Design the lengthwise rail under one side of an ironing board's steel deck. Datum: the legs' pivot x = 0, deck underside z = 0, the rail's outer face y = 0, the board's middle toward −y.

- A plastic shoe, 36 long, 33.8 high and 12 mm wide, runs in it from x = −615 to −343. Its axle is at z = −27. It enters from the nose end and presses up with 500 N or down with 190 N.
- At z = −27: an 8 mm hinge pin at x = 346, and a 6 mm release wire at x = −119, threaded through ready bent.
- Cross members, 38 wide and 12 mm deep, pass through under the deck at x = −306, −112 and 130.
- 2.5 mm cords pass at x = −220 and 200, z = −10.
- A heel plate closes the end at x = 380. The deck's rim, 15.5 mm deep, crosses at x = −784.

150,000 a year.

A channel open toward the middle guides the shoe above, below and outside, so it takes load both ways. It is roll formed from 0.8 mm DC01 strip, punched beforehand, then powder coated with the welded top.

The channel is 36 mm high. That leaves 34.4 mm inside, or 0.3 mm play above and below the shoe. A 20 mm flange gives the spot welds to the deck their room, and a 10 mm lip carries the shoe from below.

Ahead of x = −650 the lip is cut away and the web tapers to 10 mm deep. The shoe can enter there, and the tip disappears behind the rim.

Notches 38.4 mm wide and 12.2 mm deep let the cross members through, to be welded in. Their corners are the weak spot and may yield locally under a heavy press. The wire's hole is 7 mm, so that its bends can be threaded; the pin's is 8.5 mm.

The part in FreeCAD (millimetres):

```python
"""Far rail."""

import FreeCAD as App
import Part
from FreeCAD import Vector
from math import asin, cos, degrees, radians, sin, sqrt


def sind(angle):
    return sin(radians(angle))


def cosd(angle):
    return cos(radians(angle))


HEIGHT = 880
CLOTH, PAD_T = 0.5, 3
TIES_X, TIE_DROP, TIE_HOLE = (-220, 200), 10, 6
DECK_T = 0.5
DECK_Z = HEIGHT - CLOTH - PAD_T - DECK_T  # the deck's underside
FRAME_T, FRAME_R = 0.8, 1
RAIL_FROM, RAIL_TO = -780, 380
RAIL_H, RAIL_FLANGE, RAIL_LIP = 36, 20, 10
LIP_FROM, RAIL_TIP = -650, 10  # ahead of the slides' track the rails taper up into the rim
CROSS_W = 38
CROSS_H = 12
REAR_CROSS_X = 130
NOTCH_PLAY = 0.2
AXLE_DROP = 27
AXLE_Z = DECK_Z - AXLE_DROP
TUBE_D = 25
PIVOT_Z = 524
FOOT_WALL, FOOT_R = 2, 6
PIN_HOLE = 8.5
SLIDE_L = 36
FOLDED_ANGLE, HIGHEST_ANGLE = 2.05, 45  # outer legs to the deck
HOUSING_T = 1.5
HOUSING_L = 32
LEVER_D, LEVER_HOLE, LEVER_SWING = 6, 7, 60  # the holes are wide enough to thread the finished crank through
CRANK_THROW = 9
CATCH_AHEAD = 16.5


class Pair:
    """A pair of legs: pivot to knee, splay angle, knee to the foot's sole."""

    def __init__(self, knee, splay, shin):
        lower = knee + (shin - FOOT_R) * cosd(splay)
        self.angle = 45
        for _ in range(3):  # the slope at which the foot's rounded edge meets the floor
            foot = FOOT_R + (TUBE_D / 2 + FOOT_WALL - FOOT_R) * sqrt(1 - (sind(self.angle) * cosd(splay)) ** 2)
            self.angle = degrees(asin((PIVOT_Z - foot) / lower))
        self.upper = (AXLE_Z - PIVOT_Z) / sind(self.angle)


OUTER = Pair(knee=452, splay=27, shin=337)
INNER = Pair(knee=540, splay=41, shin=305)
HINGE_X = OUTER.upper * cosd(OUTER.angle)


def slide_x(angle):
    """Where the sliding axle stands when the outer legs make this angle with the deck."""
    return HINGE_X - OUTER.upper * cosd(angle) - sqrt(INNER.upper**2 - (OUTER.upper * sind(angle)) ** 2)


FULCRUM_X = HINGE_X - OUTER.upper * cosd(FOLDED_ANGLE) + CATCH_AHEAD
CRANK_REST = HOUSING_T + LEVER_D / 2 - HOUSING_L / 2  # where the release wire's crank rests, from the middle of the height lock
CRANK_STROKE = 2 * CRANK_THROW * sind(LEVER_SWING / 2)
LEVER_X = FULCRUM_X + CRANK_REST + CRANK_STROKE / 2
CROSS_X = (slide_x(HIGHEST_ANGLE) + (SLIDE_L + CROSS_W) / 2, FULCRUM_X, REAR_CROSS_X)  # the first stops the slides, the second carries the lock
RAIL_NOTCH = (CROSS_W + 2 * NOTCH_PLAY, 2 * (CROSS_H + NOTCH_PLAY), FRAME_T / 2)  # about the rail's top
RAIL_TAPER = [(RAIL_FROM, -RAIL_TIP), (LIP_FROM, FRAME_R + FRAME_T - RAIL_H)]
RAIL_HOLES = [(HINGE_X, AXLE_DROP, PIN_HOLE), (LEVER_X, AXLE_DROP, LEVER_HOLE), *[(x, TIE_DROP, TIE_HOLE) for x in TIES_X]]


def line(*points):
    """A straight edge of the rail's section, between two (y, z) points."""
    return Part.LineSegment(*[Vector(RAIL_FROM, y, z) for y, z in points]).toShape()


def arc(*points):
    """A round edge of the rail's section, through three (y, z) points."""
    return Part.Arc(*[Vector(RAIL_FROM, y, z) for y, z in points]).toShape()


# the folded sheet
bend = FRAME_R + FRAME_T  # outside radius
outer_mid = bend * cosd(45) - bend  # y halfway round the bends
inner_mid = FRAME_R * cosd(45) - bend
section = Part.Wire([
    line((-RAIL_FLANGE, 0), (-bend, 0)),
    arc((-bend, 0), (outer_mid, outer_mid), (0, -bend)),
    line((0, -bend), (0, bend - RAIL_H)),
    arc((0, bend - RAIL_H), (outer_mid, -outer_mid - RAIL_H), (-bend, -RAIL_H)),
    line((-bend, -RAIL_H), (-RAIL_LIP, -RAIL_H)),
    line((-RAIL_LIP, -RAIL_H), (-RAIL_LIP, FRAME_T - RAIL_H)),
    line((-RAIL_LIP, FRAME_T - RAIL_H), (-bend, FRAME_T - RAIL_H)),
    arc((-bend, FRAME_T - RAIL_H), (inner_mid, -inner_mid - RAIL_H), (-FRAME_T, bend - RAIL_H)),
    line((-FRAME_T, bend - RAIL_H), (-FRAME_T, -bend)),
    arc((-FRAME_T, -bend), (inner_mid, inner_mid), (-bend, -FRAME_T)),
    line((-bend, -FRAME_T), (-RAIL_FLANGE, -FRAME_T)),
    line((-RAIL_FLANGE, -FRAME_T), (-RAIL_FLANGE, 0)),
])
rail = Part.Face(section).extrude(Vector(RAIL_TO - RAIL_FROM, 0, 0))

# the front taper
corners = [(RAIL_FROM, -RAIL_H), (LIP_FROM, -RAIL_H), *RAIL_TAPER[::-1]]
outline = Part.makePolygon([Vector(x, -RAIL_FLANGE, z) for x, z in corners + corners[:1]])
taper = Part.Face(outline).extrude(Vector(0, 2 * RAIL_FLANGE, 0))
rail = rail.cut(taper)

# notches for the cross members
notch_l, notch_h, notch_r = RAIL_NOTCH
notch = Part.makeBox(notch_l, 2 * RAIL_FLANGE, notch_h, Vector(-notch_l / 2, -RAIL_FLANGE, -notch_h / 2))
notch = notch.makeFillet(notch_r, [e for e in notch.Edges if abs(e.tangentAt(e.FirstParameter).y) > 0.9])
for x in CROSS_X:
    rail = rail.cut(notch.translated(Vector(x, 0, 0)))

# holes for the hinge, the lever and the ties
for x, drop, d in RAIL_HOLES:
    hole = Part.makeCylinder(d / 2, 2 * RAIL_FLANGE, Vector(x, -RAIL_FLANGE, -drop), Vector(0, 1, 0))
    rail = rail.cut(hole)

result = rail.removeSplitter()
Part.show(result)
```
